A 15 kV pole-top fuse cutout carries its live contacts on the two ends of one insulator, which an earthed steel rod holds at mid-length; 30,000 are needed a year. Measured from the insulator's middle, the 17 mm rod enters square to the axis from behind and ends 7.5 mm past it, while at each end a 25 x 8 mm steel bar starts on the axis at 92 mm, runs outward, bends at 134 mm and leaves square to the front. The insulator must give at least 200 mm of creepage from either bar to the rod, withstand 110 kV impulse and 42 kV at power frequency, bear a 150 N tool load that acts parallel to the axis and 203 mm ahead of it, and last for decades in sun, rain and frost.

Creepage and weather decide the material and the outline. Porcelain does not age in sunlight or track after an arc. It is turned from clay, which suits round sheds, then glazed and fired. Four sheds on each side of the middle, 85 mm across except for the 74 mm outermost, give about 220 mm of creepage in a body 288 mm long.

The middle swells to an 80 mm barrel, because the rod's 24 mm socket would leave only 15 mm on each side of the 54 mm core. Firing scatters the sizes by about 3%, so the steel is set in poured cement. The cavities leave roughly 3 mm beside it, and pits 3 mm deep key the cement. A notch in each end lets the bar out to the front.

The weakest section is the groove beside the outermost shed, where about 9.5 mm of wall surrounds the 32 mm cavity. The tool load gives 150 x 203 / 11,000 mm³ = 2.8 MPa there.

CAD program (CadQuery, mm):

```python
"""Insulator."""

from math import radians, sin
import cadquery as cq

INSULATOR_L, END_D, END_FROM, END_ROUND = 288, 71, 112, 7
BARREL_D, BARREL_L, BARREL_ROUND, BACK_FLAT = 80, 54, 5, 38
SHED_D, END_SHED_D, CORE_D = 85, 74, 54  # 220 mm of creepage from either end insert to the centre insert
SHEDS, SHED_FROM, SHED_PITCH, SHED_ROUND, SHED_FLANK, END_SHED_FLANK = 4, 42, 18.5, 3, 18, 24
CAVITY_D, CAVITY_DEPTH, NOTCH_DEPTH, CAVITY_ROUND = 32, 56, 17, 3
SOCKET_D, SOCKET_DEPTH = 24, 50
PIT_R, PIT_DEPTH, PIT_AT = 5, 3, 26  # two pits in each cavity key the cement against pull and twist


def rounded(corners):
    """A sketch from corners given as (x, y, radius)."""
    points = [c[:2] for c in corners]
    face = cq.Sketch().polygon(points + points[:1])
    for x, y, radius in corners:
        if radius:
            face = face.reset().vertices(cq.selectors.NearestToPointSelector((x, y, 0))).fillet(radius)
    return face.reset()


def both_sides(half):
    """A whole outline from its half at +y."""
    return half + [(x, -y, radius) for x, y, radius in reversed(half)]


def porcelain_blank():
    def apex(flank):
        return SHED_ROUND / sin(radians(flank)) - SHED_ROUND

    root = CORE_D / 2 - apex(SHED_FLANK)
    tips = [SHED_D / 2 + apex(SHED_FLANK)] * (SHEDS - 1) + [END_SHED_D / 2 + apex(END_SHED_FLANK)]
    half = [(BARREL_D / 2, BARREL_L / 2, BARREL_ROUND), (root, SHED_FROM - SHED_PITCH / 2, SHED_ROUND)]
    for i, tip in enumerate(tips):
        z = SHED_FROM + i * SHED_PITCH
        half += [(tip, z, SHED_ROUND), (root, z + SHED_PITCH / 2, SHED_ROUND)]
    half += [(END_D / 2, END_FROM, BARREL_ROUND), (END_D / 2, INSULATOR_L / 2, END_ROUND), (0, INSULATOR_L / 2, 0)]
    return cq.Workplane("XZ").placeSketch(rounded(both_sides(half))).revolve(360, (0, 0, 0), (0, 1, 0))


def end_cavity():
    """The upper cavity, with the notch that the insert leaves by."""
    notch = (
        cq.Workplane("XY", origin=(0, 0, INSULATOR_L / 2 - NOTCH_DEPTH))
        .box(END_D, CAVITY_D - 1, NOTCH_DEPTH, centered=(False, True, False))
        .faces("<Z").edges("|X").fillet(CAVITY_ROUND)
    )
    pits = (
        cq.Workplane("XY", origin=(0, 0, INSULATOR_L / 2 - PIT_AT))
        .rarray(1, CAVITY_D + 2 * (PIT_DEPTH - PIT_R), 1, 2)
        .sphere(PIT_R)
    )
    return (
        cq.Workplane("XY", origin=(0, 0, INSULATOR_L / 2 - CAVITY_DEPTH))
        .circle(CAVITY_D / 2)
        .extrude(CAVITY_DEPTH)
        .faces("<Z").edges().fillet(CAVITY_ROUND)
        .union(notch)
        .union(pits)
    )


def centre_cavity():
    pits = (
        cq.Workplane("XY", origin=(PIT_AT - BACK_FLAT, 0, 0))
        .rarray(1, SOCKET_D + 2 * (PIT_DEPTH - PIT_R), 1, 2)
        .sphere(PIT_R)
    )
    return (
        cq.Workplane("YZ", origin=(-BACK_FLAT, 0, 0))
        .circle(SOCKET_D / 2)
        .extrude(SOCKET_DEPTH)
        .faces(">X").edges().fillet(CAVITY_ROUND)
        .union(pits)
    )


back = cq.Workplane("XY", origin=(-BACK_FLAT - BARREL_D / 2, 0, 0)).box(
    BARREL_D, BARREL_D, BARREL_L + 2 * BARREL_ROUND
)

insulator = (
    porcelain_blank()
    .cut(back)
    .cut(centre_cavity())
    .cut(end_cavity())
    .cut(end_cavity().rotate((0, 0, 0), (1, 0, 0), 180))
)

result = insulator
```
